Design the link between the shoulder and elbow joints of a 5 kg robot arm. Take the shoulder's parting plane as zero; the elbow's lies at 290 mm. Each joint is 115 mm across and presents sixteen radial V recesses between radii 39 and 45.5 mm, 1.7 mm deep with flanks at 30° to the plane. One recess is 3 mm wider, and both wide ones lie on the same side. A split wedge ring grips each seam on 30° slopes, which start 2.3 mm behind the plane at 45.5 mm radius and run in to 42.5 mm. The joint's shoulder stands 7 mm behind the plane, and the seam's rubber ring needs a matching one. Wires run through the link. Either end may see 275 Nm when a brake slips. The arm works indoors at IP54, and 4,000 are needed a year.

Both ends need accurate teeth and slopes in line with each other, so I make the link in one piece from extruded 6061-T6 tube. It is turned, its teeth are milled and it is anodised. Welded ends would distort and need machining anyway. The price is a lot of chips from the waist.

The bore is 78 mm straight through, which gives the wires a smooth path. Between the flared shoulders the outside drops to 86 mm, leaving a 4 mm wall. At 275 Nm that wall sees about 14 MPa, and the 3.5 mm necks behind the clamp slopes about 16 MPa before any notch effect. Each neck has 1 mm radii.

The teeth are 1.3 mm high, so they bear on their flanks and never touch the bottom of the 1.7 mm recesses. The coding tooth is only 1.6 mm wider than the rest; it sets the position and leaves the load to the other fifteen.

CAD program (CadQuery, mm):

```python
"""Upper tube."""

import math
import cadquery as cq

UPPER_ARM = 425
RADIUS = 57.5
PORT = 60.5  # to the port's shoulder
SEAM = 14  # between two housings
FLANGE_STEP, NECK_STEP, BORE_STEP, FLANGE_RIM, FACE_GAP, WEDGE, NECK_FILLET = 12, 15, 18.5, 2.3, 0.1, 30, 1
TEETH, TOOTH_HEIGHT, RECESS_DEPTH = 16, 1.3, 1.7
KEY_TOOTH = 1.6  # by how much it is wider than the rest
UPPER_R, FLARE_LAND, FLARE, FLARE_BLEND = 43, 3, 14, 10
UPPER_LENGTH = UPPER_ARM - 2 * PORT - SEAM


def tan(degrees):
    return math.tan(math.radians(degrees))


def flange_section(radius, seam):
    """A coupling flange from the tips of its teeth to its shoulder: (radius, depth behind the parting plane)."""
    back = FLANGE_RIM + (NECK_STEP - FLANGE_STEP) * tan(WEDGE)
    return [(radius - FLANGE_STEP, -TOOTH_HEIGHT), (radius - FLANGE_STEP, FLANGE_RIM), (radius - NECK_STEP, back, NECK_FILLET), (radius - NECK_STEP, seam / 2, NECK_FILLET)]


def vees(radius, key):
    """The wedges of a coupling, pointing up from the parting plane. The one on +x is wider, so a seam closes one way only."""
    bars = []
    for k in range(TEETH):
        wider = 0 if k else key / 2
        foot = (RECESS_DEPTH + 2 * FACE_GAP) / tan(WEDGE) + wider
        tip = [(wider, RECESS_DEPTH), (-wider, RECESS_DEPTH)] if wider else [(0, RECESS_DEPTH)]
        bars.append(
            cq.Workplane("YZ", origin=(radius - BORE_STEP - 1, 0, 0))
            .polyline([(-foot, -2 * FACE_GAP), (foot, -2 * FACE_GAP), *tip])
            .close()
            .extrude(BORE_STEP - FLANGE_STEP + 2)
            .rotate((0, 0, 0), (0, 0, 1), k * 360 / TEETH)
        )
    return bars


def tooth_gaps(radius):
    """What is cut from a flange to leave its teeth, which point up."""
    gaps = (
        cq.Workplane("XY", origin=(0, 0, -FACE_GAP))
        .circle(radius - FLANGE_STEP + 0.5)
        .circle(radius - BORE_STEP - 0.5)
        .extrude(RECESS_DEPTH + 1)
    )
    for bar in vees(radius, KEY_TOOTH):
        gaps = gaps.cut(bar)
    return gaps


def flare_section(radius, seam, tube_r, length):
    shoulder = seam / 2
    return [(radius, shoulder), (radius, shoulder + FLARE_LAND, 2), (tube_r, shoulder + FLARE_LAND + length, FLARE_BLEND)]


def at_both_ends(r, z):
    """Picks the circles of radius r that lie z from either parting plane."""
    return lambda e: abs(e.radius() - r) < 1e-3 and min(abs(e.Center().z - z), abs(UPPER_LENGTH - e.Center().z - z)) < 1e-3


end = [(RADIUS - BORE_STEP, -TOOTH_HEIGHT), *flange_section(RADIUS, SEAM), *flare_section(RADIUS, SEAM, UPPER_R, FLARE)]
corners = [p[:2] for p in end]
tube = (
    cq.Workplane("XZ")
    .polyline(corners + [(r, UPPER_LENGTH - z) for r, z in corners[::-1]])
    .close()
    .revolve(360, (0, 0, 0), (0, 1, 0))
)
for r, z, *blend in end:
    if blend:
        tube = tube.edges("%CIRCLE").filter(at_both_ends(r, z)).fillet(blend[0])

gaps = tooth_gaps(RADIUS)
tube = tube.cut(gaps.rotate((0, 0, 0), (1, 0, 0), 180), clean=False)
tube = tube.cut(gaps.translate((0, 0, UPPER_LENGTH)), clean=False)

result = tube
```
